- Fixes a drone's motor and its spray pipe to the end of an arm, and can be taken off again.
- Datum: where the motor's upright axis crosses the arm's axis; x outboard, z up.
- Arm: 40 mm tube ending at x = 38, with a 4.1 mm hole in each side at x = 0 to set the motor upright.
- Above: a flat-bottomed box at z = 23, held by four M4 screws at (±20, ±20). Cables rise into it through 20 mm at x = -32 and 9 mm at x = 0.
- Below: a pipe flange, 42 mm across, at z = -33, with M3 screws at (±13, ±6.5), in 3.4 mm slots that let them move 1 mm inward in y, and a 12 mm spigot in the middle.
- At the outer end a lamp plugs 8 mm into the same bore as the tube.
- Loads: 212 N upward and 7.6 N·m about the motor's axis.
- Outdoors, in spray; 6,000 a year.

Ring, flat top and bottom lug share one outline along the arm, so I extrude it in 6061 and cut 96 mm lengths. That reaches 48 mm outboard: 10 mm past the tube, enough for the lamp's 8 mm.

The bore is 40.3 mm, so the clamp slides on. A 2 mm slit through the lug lets two M4 screws at x = ±34 draw it shut. Closing on a 40.0 mm tube uses about π × 0.3 = 0.9 mm of the slit at the bore. M4 screws through both sides enter the tube's holes and stop the motor from leaning.

The top is 50 mm wide and 7 mm thick at its edges, to hold the M4 threads; over the bore just under 3 mm remains. The lug takes the pipe's M3 threads on both sides of the slit. Its centre hole is 14.5 mm for the 12 mm spigot, so the closing jaws do not pinch it. Each side also has two upright slots, 14 × 3 mm.

CAD program (CadQuery, mm):

```python
"""Motor clamp."""

import cadquery as cq

CLAMP_L, CLAMP_R, DECK_W, DECK_Z, DECK_T = 96, 23.5, 50, 23, 7
LUG_W, LUG_Z, SLIT_W, CLAMP_SCREW_X, CLAMP_SCREW_Z = 24, -33, 2, 34, -28
CLAMP_BORE = 40.3  # it slides over the tube, and the screws draw it shut
CLAMP_SLOT_X, CLAMP_SLOT_L, CLAMP_SLOT_W = 25, 14, 3
CABLE_HOLE_X, CABLE_HOLE_D, HOSE_HOLE_D = -32, 20, 9
POD_BOLT = 20
STEM_SPIGOT_D = 12
STEM_SCREW = (13, 6.5)
JAW_TRAVEL = SLIT_W / 2
HANGING = (True, True, False)
PITCHES = {4: 0.7}

# the barrel, flattened at the deck, with the deck and the lug
barrel = (
    cq.Workplane("YZ")
    .circle(CLAMP_R)
    .extrude(CLAMP_L / 2, both=True)
    .cut(cq.Workplane("XY", origin=(0, 0, DECK_Z)).box(2 * CLAMP_L, 2 * DECK_W, DECK_T, centered=HANGING))
)
deck = (
    cq.Workplane("XY", origin=(0, 0, DECK_Z - DECK_T))
    .box(CLAMP_L, DECK_W, DECK_T, centered=HANGING)
    .edges("|X")
    .fillet(1)
)
lug = (
    cq.Workplane("XY", origin=(0, 0, LUG_Z))
    .box(CLAMP_L, LUG_W, -LUG_Z, centered=HANGING)
    .edges("|X")
    .fillet(1)
)
clamp = (
    barrel.union(deck)
    .union(lug)
    .cut(cq.Workplane("YZ").circle(CLAMP_BORE / 2).extrude(CLAMP_L, both=True))
    .cut(cq.Workplane("XY", origin=(0, 0, LUG_Z)).box(CLAMP_L, SLIT_W, -LUG_Z, centered=HANGING))
)

slots = (
    cq.Workplane("XZ")
    .pushPoints([(CLAMP_SLOT_X, 0), (-CLAMP_SLOT_X, 0)])
    .slot2D(CLAMP_SLOT_L, CLAMP_SLOT_W, 90)
    .extrude(DECK_W, both=True)
)

# their tips stand in the tube's wall and set the rotor upright
key_screws = cq.Workplane("XZ").circle(4 / 2).extrude(DECK_W, both=True)

# clearance in one jaw, thread in the other
clamp_screws = cq.Workplane("XZ").pushPoints(
    [(CLAMP_SCREW_X, CLAMP_SCREW_Z), (-CLAMP_SCREW_X, CLAMP_SCREW_Z)]
)
clamp_clearance = clamp_screws.circle(4.5 / 2).extrude(LUG_W / 2)
clamp_thread = clamp_screws.circle(4 / 2).extrude(-LUG_W / 2)

# a blind tapped hole, with the hole that is drilled for the tap
pod_depth = DECK_T + 1.5
pilot_r = (4 - PITCHES[4]) / 2
pilot_depth = pod_depth + 2 * PITCHES[4]
tip_depth = pilot_depth + 0.3 * 2 * pilot_r
pod_hole = (
    cq.Workplane("XZ", origin=(0, 0, DECK_Z))
    .polyline([
        (0, 0),
        (4 / 2, 0),
        (4 / 2, -pod_depth),
        (pilot_r, -pod_depth),
        (pilot_r, -pilot_depth),
        (0.1, -tip_depth),
        (0, -tip_depth),
    ])
    .close()
    .revolve(360, (0, 0, 0), (0, 1, 0))
)
pod_holes = (
    cq.Workplane("XY")
    .rarray(2 * POD_BOLT, 2 * POD_BOLT, 2, 2)
    .eachpoint(lambda loc: pod_hole.val().moved(loc))
)

stem_screws = (
    cq.Workplane("XY", origin=(0, 0, LUG_Z))
    .rarray(2 * STEM_SCREW[0], 2 * STEM_SCREW[1], 2, 2)
    .circle(3 / 2)
    .extrude(18)
)
stem_spigot = (
    cq.Workplane("XY", origin=(0, 0, LUG_Z))
    .circle((STEM_SPIGOT_D + 2 * JAW_TRAVEL + 0.5) / 2)
    .extrude(20)
)
cable_hole = (
    cq.Workplane("XY", origin=(CABLE_HOLE_X, 0, DECK_Z))
    .circle(CABLE_HOLE_D / 2)
    .extrude(-16)
)
hose_hole = cq.Workplane("XY", origin=(0, 0, DECK_Z)).circle(HOSE_HOLE_D / 2).extrude(-10)

result = (
    clamp.cut(slots)
    .cut(clamp_clearance)
    .cut(key_screws)
    .cut(clamp_thread)
    .cut(pod_holes)
    .cut(stem_screws)
    .cut(cable_hole)
    .cut(hose_hole)
    .cut(stem_spigot)
)
```
